Service staff reach the drive and electrics of a laboratory shaker through an opening low in its rear. This cover closes the opening and lets the bay's heat out. Heights are from the cabinet's underside; x is from the middle, to the right seen from behind.

- Side flanges: edges at x ±269. The cover lies between them, flush with their 1.5 mm thickness.
- Bottom pan: backs the cover; M5 threads at x ±79 and ±237, height 12.
- Rear panel: backs it from height 229 up; M5 nuts at the same x, height 238.
- Electrics: stand behind x -264 to -96, with a 24 V supply and relays. They need about 200 cm² of opening, mostly behind them.
- Live parts: a 12 mm test finger must not enter.
- No load but hands and knocks.
- Indoor air, wiped with 70% ethanol.
- 400 a year.

Ninety slots of 4.8 × 50.8 mm give 90 × 4.8 × 50.8 = 21,900 mm², or 219 cm². They lie between x -256 and -16, on the side where the electrics stand. At 4.8 mm wide they keep a 12 mm finger out.

So many equal openings suit the turret punch: one tool makes each slot in one stroke, where a laser would follow 90 × 111 mm = 10 m of edge. The strips between slots are 3.3 mm wide, over twice the sheet's thickness. Three rows keep them 51 mm long; a single row of the same height would leave them 160 mm long and easily bent apart.

The cover is a flat sheet of 533 × 245 mm in 1.5 mm DC01, sheared, punched and powder coated. Its thickness makes it flush with the side flanges, with 2.5 mm of play on each side. Eight 5.5 mm holes take the M5 screws, so a small error between the two backing parts doesn't matter.

CAD program (FreeCAD, mm):

```python
"""Access panel. z is from the floor, 40 mm below the cabinet's underside; y runs from the outer face into the cabinet."""

import FreeCAD as App
import Part
from FreeCAD import Vector

FRONT = Vector(0, 1, 0)
T = 1.5
ACCESS_HALF, ACCESS_Z = 266.5, (43, 288)
ACCESS_LOW, ACCESS_HIGH = ([Vector(x, 0, z) for x in (-237, -79, 79, 237)] for z in (52, 278))
VENT, VENT_PITCH, VENT_COUNT, VENT_AT = (4.8, 50.8), (8.1, 54.4), (30, 3), (-136.2, 162)


def holes(d, points, way, reach=12):
    """Holes that reach to both sides of their points."""
    return [Part.makeCylinder(d / 2, 2 * reach, p - way * reach, way) for p in points]


def vents():
    """The grid of vent slots, centred on VENT_AT."""
    width, height = VENT
    x0 = VENT_AT[0] - (VENT_COUNT[0] - 1) * VENT_PITCH[0] / 2 - width / 2
    z0 = VENT_AT[1] - (VENT_COUNT[1] - 1) * VENT_PITCH[1] / 2 - height / 2
    return [
        Part.makeBox(width, T + 2, height, Vector(x0 + i * VENT_PITCH[0], -1, z0 + j * VENT_PITCH[1]))
        for i in range(VENT_COUNT[0])
        for j in range(VENT_COUNT[1])
    ]


panel = Part.makeBox(2 * ACCESS_HALF, T, ACCESS_Z[1] - ACCESS_Z[0], Vector(-ACCESS_HALF, 0, ACCESS_Z[0]))
result = panel.cut(vents() + holes(5.5, ACCESS_LOW + ACCESS_HIGH, FRONT))
Part.show(result)
```
